Make the cap that joins an outrunner's magnet ring to its shaft and drives a quadcopter's propeller, 8,000 a year. Take the upper face of the shaft's collar, 6.8 mm across, as zero. The shaft's seat above it is 5.53 mm across, and the propeller's hub, 13.6 mm wide, sits at +8.2. A steel ring, 33.6 mm outside and 31.2 mm inside, hangs from −0.8 downward. Fourteen magnets, each an 18 degree arc between radii of 14.2 and 15.6 mm, are bonded inside that ring with their tops at −2.3, evenly spaced. The windings reach up to −0.6, out to a radius of 12.7 mm, and must be cooled by air through the cap. Peak torque is 0.29 N m, at about 21,000 rpm, and the propeller nut clamps with about 1,000 N.

The nut's 1,000 N bears on a narrow ring at the collar, about 140 MPa, so I use 7075-T6. The cap is turned, for true running, and then milled.

A 5.5 mm bore presses onto the shaft. The boss rises to a 12.5 mm seat with twenty grooves, 0.3 mm deep, which bite into the hub and carry the torque.

For air, seven spokes 1.6 mm wide leave large windows between them. Each takes 290 / 14.8 / 7 = 2.8 N at its outer end, about 23 MPa at its root. Their backs sink over a knee and then fall at 30 degrees inside a thin rim. The underside falls with them, but only beyond 13 mm radius, clear of the windings.

A 31.24 mm spigot takes the steel ring with a 0.04 mm press. Its end is a comb: fourteen notches, 1.5 mm deep and 0.4 degrees wider than a magnet, set both spacing and height while the glue cures.

CAD program (CadQuery, mm):

```python
"""Bell cap. The flux ring is pressed on its spigot, whose end is a comb that spaces the magnets.

Heights count from the motor's foot; the collar's upper face, the brief's zero, lies at z = 15.3 (CAP_UNDER).
"""

import math
import cadquery as cq

BELL_D, RING_Z, RING_H = 33.6, 5.5, 9
RING_WALL = 1.2  # carries the magnets' flux from pole to pole
RING_BORE = BELL_D - 2 * RING_WALL
RING_GRIP = 0.04
STATOR_D = 28
STATOR_H = 7
STATOR_Z = 6
POLES = 14
MAGNET_ARC = 18
COMB_H, COMB_PLAY = 1.5, 0.2  # teeth of the cap between the magnets, and degrees of play at each flank
COMB_Z, NOTCH_ARC = STATOR_Z + STATOR_H - COMB_H, MAGNET_ARC + 2 * COMB_PLAY
BEARING_W = 5
BEARING_ZS = (1, 9)
TUBE_TOP = BEARING_ZS[1] + BEARING_W
SHIM_T = 0.3
COLLAR_T = 1
CAP_UNDER = TUBE_TOP + SHIM_T + COLLAR_T
RIM_TOP, RIM_W, RIM_EDGE, SPIGOT_WALL = 17.5, 0.9, 0.2, 0.8  # a thin rim that stands free round the spokes
RIM_R = BELL_D / 2 - RIM_W
SPOKE_FROM, KNEE_R, KNEE_Z, SPOKE_FALL, COVE_D = 8.4, 12.4, 16.7, 30, 1.5  # the spokes sink to a knee, then fall at this angle to the rim's foot
KNEE_UNDER_R = 13
BOSS_D, BOSS_FOOT_D, BOSS_FOOT_Z, PROP_Z = 12.5, 14, 20, 23.5
SERRATIONS, SERRATION_DEPTH = 20, 0.3  # 90 degree grooves in the propeller's seat
SPOKES, SPOKE_W, WINDOW_R0, WINDOW_R1, WINDOW_CORNER = 7, 1.6, 7.2, RING_BORE / 2 - SPIGOT_WALL, 1.3
CAP_BORE = 5.5
EDGE = 0.3


def polar(r, degrees):
    return r * math.cos(math.radians(degrees)), r * math.sin(math.radians(degrees))


def turned(points):
    """The half section (radius, height) of a round piece."""
    return cq.Workplane("XZ").polyline(points).close()


def fallen(run):
    return run * math.tan(math.radians(SPOKE_FALL))


def cap_top():
    """The cap's upper face as turned, from the rim to the propeller seat."""
    return [(BELL_D / 2, RIM_TOP - RIM_EDGE), (BELL_D / 2 - RIM_EDGE, RIM_TOP), (BOSS_FOOT_D / 2, RIM_TOP), (BOSS_D / 2, BOSS_FOOT_Z),
            (BOSS_D / 2, PROP_Z - EDGE), (BOSS_D / 2 - EDGE, PROP_Z)]


def spoke_back():
    """The back of a spoke, from the boss over its knee to the rim's foot."""
    return [(SPOKE_FROM, RIM_TOP), (KNEE_R, KNEE_Z), (RIM_R, KNEE_Z - fallen(RIM_R - KNEE_R))]


def cap_dish():
    """The half section of the hollow inside the rim."""
    dish = cq.Sketch().polygon([*spoke_back(), (RIM_R, RIM_TOP), (SPOKE_FROM, RIM_TOP)]).vertices("<Y").fillet(COVE_D / 2)
    return cq.Workplane("XZ").placeSketch(dish)


def cap_recess():
    """The cap's lower face, from the shaft to the spigot's end; it falls with the spokes, clear of the winding"""
    return [(CAP_BORE / 2 + EDGE, CAP_UNDER), (KNEE_UNDER_R, CAP_UNDER), (WINDOW_R1, CAP_UNDER - fallen(WINDOW_R1 - KNEE_UNDER_R)), (WINDOW_R1, COMB_Z)]


def cap_windows():
    return (
        cq.Sketch()
        .circle(WINDOW_R1)
        .circle(WINDOW_R0, mode="s")
        .parray(BELL_D / 4, 0, 360, SPOKES)
        .rect(BELL_D / 2, SPOKE_W, mode="s")
        .reset()
        .vertices()
        .fillet(WINDOW_CORNER)
    )


spigot, joint = (RING_BORE + RING_GRIP) / 2, RING_Z + RING_H
under = [(CAP_BORE / 2, PROP_Z), (CAP_BORE / 2, CAP_UNDER + EDGE), *cap_recess(),
         (spigot - EDGE, COMB_Z), (spigot, COMB_Z + EDGE), (spigot, joint), (BELL_D / 2, joint)]

notch = (
    cq.Workplane("XY", origin=(0, 0, COMB_Z))
    .polyline([polar(STATOR_D / 2, -NOTCH_ARC / 2), polar(BELL_D / 2, -NOTCH_ARC / 2),
               polar(BELL_D / 2, NOTCH_ARC / 2), polar(STATOR_D / 2, NOTCH_ARC / 2)])
    .close()
    .extrude(COMB_H)
    .val()
)
groove = (
    cq.Workplane("XY")
    .box(BOSS_D / 2, SERRATION_DEPTH * math.sqrt(2), SERRATION_DEPTH * math.sqrt(2))
    .rotate((0, 0, 0), (1, 0, 0), 45)
    .translate((0, 0, PROP_Z))
    .val()
)

cap = (
    turned(cap_top() + under).revolve(360, (0, 0, 0), (0, 1, 0))
    .cut(cap_dish().revolve(360, (0, 0, 0), (0, 1, 0)))
    .cut(cq.Workplane("XY").placeSketch(cap_windows()).extrude(PROP_Z))
    .cut(cq.Workplane("XY").polarArray(0, 0, 360, POLES).eachpoint(lambda loc: notch.moved(loc)))
    .cut(cq.Workplane("XY").polarArray(BOSS_D / 3, 0, 360, SERRATIONS).eachpoint(lambda loc: groove.moved(loc)))
)

result = cap
```
